- Lid over a 12 mm round opening in the top of a robot's wrist. It keeps dust out.
- Wrist: flat face, 30.8 mm along the tool and 34 mm across, with the opening in its middle.
- Fastening points: four M2 threads at ±10.5 mm each way from the opening's centre, 4.7 mm deep.
- No load. Indoors, in plain sight.
- 600 wanted a year.

Nothing pushes on this lid, so it can be as thin as will lie flat between its screws: 1 mm of 5052 sheet, cut by laser and painted. A stamping tool would not pay at 600 a year.

It is 27 mm square, which leaves 1.9 mm of the wrist's flat showing at front and rear and 3.5 mm at the sides, so a slightly crooked plate doesn't overhang. The corners are rounded to 1 mm. The four holes are 2.4 mm, and an M2 × 5 screw still finds 4 mm of thread below the plate.

The model, in CadQuery:

```python
"""Top plate."""

import cadquery as cq

CLEARANCE = {2: 2.4, 2.5: 2.9, 3: 3.4, 4: 4.5, 5: 5.5, 6: 6.6, 8: 9, 10: 11}


def grid(xs, ys):
    return [(x, y) for x in xs for y in ys]


TOP_PLATE = (27, 27)
TOP_PLATE_THICK = 1
TOP_PLATE_HOLES = grid((-10.5, 10.5), (-10.5, 10.5))

result = (
    cq.Workplane("XY")
    .rect(*TOP_PLATE)
    .extrude(TOP_PLATE_THICK)
    .edges("|Z")
    .fillet(1)
    .faces(">Z")
    .workplane(origin=(0, 0, 0))
    .pushPoints(TOP_PLATE_HOLES)
    .hole(CLEARANCE[2])
)
```
